- Closes the oil-filled gear case at the root of a robot's forearm and carries the forearm's front bearing.
- Datum: the forearm axis on the joint face; x to the left, y down, depth toward the forearm.
- The case's rim is 14.2 mm wide inside an outline round three circles: radius 74 at (0, 0), 59 at (62.5, 0), 43 at (62.5, 45.85).
- On the axis: ball bearing, 85 outside, depth 3 to 16, with a 0.5 shim beyond; lip seal, 80 outside, depth 18 to 26.
- At (62.5, 0): needle cup, 16 outside, depth 1 to 11. Its 12 mm shaft ends at 12 and floats 2 mm either way.
- The forearm's face turns at depth 30.
- Bending of 480 N m at most, shared with a second bearing 47.5 mm behind.
- Oil is filled and drained from this side. The arm's zero position must be readable here.
- 400 a year, IP54.

The bearing takes up to 480 / 0.0475 = 10 kN, or 10,000 / (85 x 13) = 9 MPa on its seat. Aluminium bears that, so the lid is sand-cast in A356 and milled from both sides.

It is 22 mm thick over most of its area, with a domed edge, and rises to 28 mm in a collar round the axis. That holds the seal's full width and leaves 2 mm to the turning forearm. The bearing seat is open toward the joint face, so bearing and shim go in from inside, while the seal goes in from outside and can be changed with the case shut.

The needle cup's pocket runs on to a depth of 14 mm for the shaft's float. Eight M5 screws lie sunk in the rim, and two dowels keep the bores in line with the case. Two threaded holes jack the lid off its sealant. They take M5 x 30 screws with thread up to the head, as the lid's own 20 mm screws do not reach through it. One M10 plug sits high for filling and one low for draining. The case reaches 22 mm below the low one, so the forearm is pointed straight down to empty it. A 3 mm pin hole in the collar marks zero.

The model, in FreeCAD:

```python
"""Axis 4 lid. The origin lies on the axis at the forearm's face, 30 from the joint face, and z runs into the gear case: the brief's depth is 30 - z."""

import math
import FreeCAD as App
import Part
from FreeCAD import Vector

EDGE = 0.5
ZERO_MARK = (3, 2.5)  # a pair of pin holes across each joint, in line when the axis is at zero
SHIM = 0.5
DOWEL_PLAY = 0.03
CLEARANCE = 5.5
LAY_TEETH = 13
FLOAT = 2

module, teeth = 1.25, 87
fine, lay_teeth, motor_teeth = 0.7, 118, 13
outer, outer_seal, needle = (60, 85, 13), (58, 80, 8), (12, 16, 10)
lid_screw, lid_grip, rim = (5, 20), 10, 15
dowel = (5, 12)
outer_fit, needle_fit = 85.01, 15.97  # the middle of the bands H6 and R6

outer_at = outer_seal[2] + 6
split = outer_at + outer[2] + 3
needle_end = split - needle[2] - 1
pocket_end = needle_end - 1 - FLOAT
lay_out = module * (teeth + LAY_TEETH) / 2
motor_out = fine * (lay_teeth + motor_teeth) / 2

lay = (lay_out, 0)
motor = (lay_out, motor_out)
case_outline, screws = [(0, 0, 74), (*lay, 59), (*motor, 43)], 8
mark = 160  # where the zero marks stand
SMALL_PLUG = (10, 1, 6)
NOSE_COLLAR = 60


def polar(radius, angle, centre=(0, 0)):
    return centre[0] + radius * math.cos(math.radians(angle)), centre[1] + radius * math.sin(math.radians(angle))


def inset(circles, by):
    return [(x, y, r - by) for x, y, r in circles]


def outline(circles, z=0):
    """A band that is drawn tight round the circles."""
    pairs = list(zip(circles, circles[1:] + circles[:1]))
    normals = [math.degrees(math.atan2(b[1] - a[1], b[0] - a[0]) - math.acos((a[2] - b[2]) / math.dist(a[:2], b[:2]))) for a, b in pairs]
    edges = []
    for k, (a, b) in enumerate(pairs):
        start, end = normals[k - 1], normals[k]
        sweep = (end - start) % 360
        edges.append(Part.Arc(*(Vector(*polar(a[2], start + sweep * t, a), z) for t in (0, 0.5, 1))).toShape())
        edges.append(Part.LineSegment(Vector(*polar(a[2], end, a), z), Vector(*polar(b[2], end, b), z)).toShape())
    return Part.Wire(edges)


def along(circles, count, start=0.5):
    """Points evenly spaced round an outline, from its start or from half a step on."""
    points = Part.Face(outline(circles)).OuterWire.discretize(Number=2 * count + 1)
    return [(p.x, p.y) for p in points[round(2 * start):2 * count:2]]


def dome(rim, crown, start, end, fullness=3, slope=0.15):
    """A cushion that flows from the rim's outline into a flat crown."""
    sections = []
    for angle in (0, 3.5, 12, 25, 42, 58, 72, 82):
        rise = (math.sin(math.radians(angle)) / math.sin(math.radians(82))) ** (2 / fullness)
        turn = (1 - math.cos(math.radians(angle)) ** (2 / fullness)) / (1 - math.cos(math.radians(82)) ** (2 / fullness))
        share = (1 - slope) * turn + slope * rise
        circles = [tuple(p + (q - p) * share for p, q in zip(a, b)) for a, b in zip(rim, crown)]
        sections.append(outline(circles, start + (end - start) * rise))
    return Part.makeLoft(sections, True, False, False, 8)


def bore(points, d, start, end):
    """Bores down from one level to another."""
    return [Part.makeCylinder(d / 2, start - end, Vector(*p, end)) for p in points]


def seat_bore(point, d, mouth, end):
    """A bore that something is fitted into, with a lead-in at its mouth."""
    way = 1 if end > mouth else -1
    axis = Vector(0, 0, way)
    lead_in = Part.makeCone(d / 2 + EDGE, d / 2, EDGE, Vector(*point, mouth), axis)
    seat = Part.makeCylinder(d / 2, abs(end - mouth) - EDGE, Vector(*point, mouth + way * EDGE), axis)
    return lead_in.fuse(seat)


def zero_mark(angle, radius, height):
    """A blind hole that is reamed to a depth, and drilled a little deeper."""
    d, depth = ZERO_MARK
    core, extra = d - 0.2, 0.5
    point = core / 2 / math.tan(math.radians(118 / 2))
    out = Vector(*polar(1, angle), 0)
    mouth = Vector(*polar(radius, angle), height)
    reamed = Part.makeCylinder(d / 2, depth + 1, mouth + out, -out)
    drilled = Part.makeCylinder(core / 2, extra, mouth - out * depth, -out)
    tip = Part.makeCone(core / 2, 0, point, mouth - out * (depth + extra), -out)
    return reamed.multiFuse([drilled, tip])


AXIS = (0, 0)

lid_screws = along(inset(case_outline, rim / 2), screws, 0.5)
between = along(inset(case_outline, rim / 2), screws, 0)
lid_dowels = [between[k] for k in (1, screws // 2)]
# Two M5x30 screws with thread up to the head, turned into these threads, lift the lid off its dowels and sealant
jacking_holes = [between[k] for k in (2, screws // 2 + 2)]
# Filling and draining plugs
lid_plugs = [(76, -22), (66, 48)]

crown = [(0, 0, NOSE_COLLAR + 2), (*lay, 40), (motor[0] - 3, motor[1] - 3, 27)]
collar = Part.makeCone(NOSE_COLLAR - 2 + 7 * math.tan(math.radians(10)), NOSE_COLLAR - 2, 7, Vector(0, 0, 9), Vector(0, 0, -1))
lid = dome(case_outline, crown, split, 8).fuse(collar).removeSplitter()

holes = [
    seat_bore(AXIS, outer_fit, split, outer_at - SHIM),
    seat_bore(AXIS, outer_seal[1], 2, outer_at),
    seat_bore(lay, needle_fit, split, needle_end),
]
holes += bore([lay], needle[0] + 0.5, needle_end, pocket_end)
holes += bore(jacking_holes, lid_screw[0], split, 0)
holes.append(zero_mark(mark, NOSE_COLLAR - 1.5, 5))
holes += bore(lid_screws, CLEARANCE, split, 0)
holes += bore(lid_screws, 16, split - lid_grip, 0)
holes += bore(lid_dowels, dowel[0] + DOWEL_PLAY, split, 0)
holes += bore(lid_plugs, SMALL_PLUG[0], split, 0)
for hole in holes:
    lid = lid.cut(hole)

result = lid
Part.show(result)
```
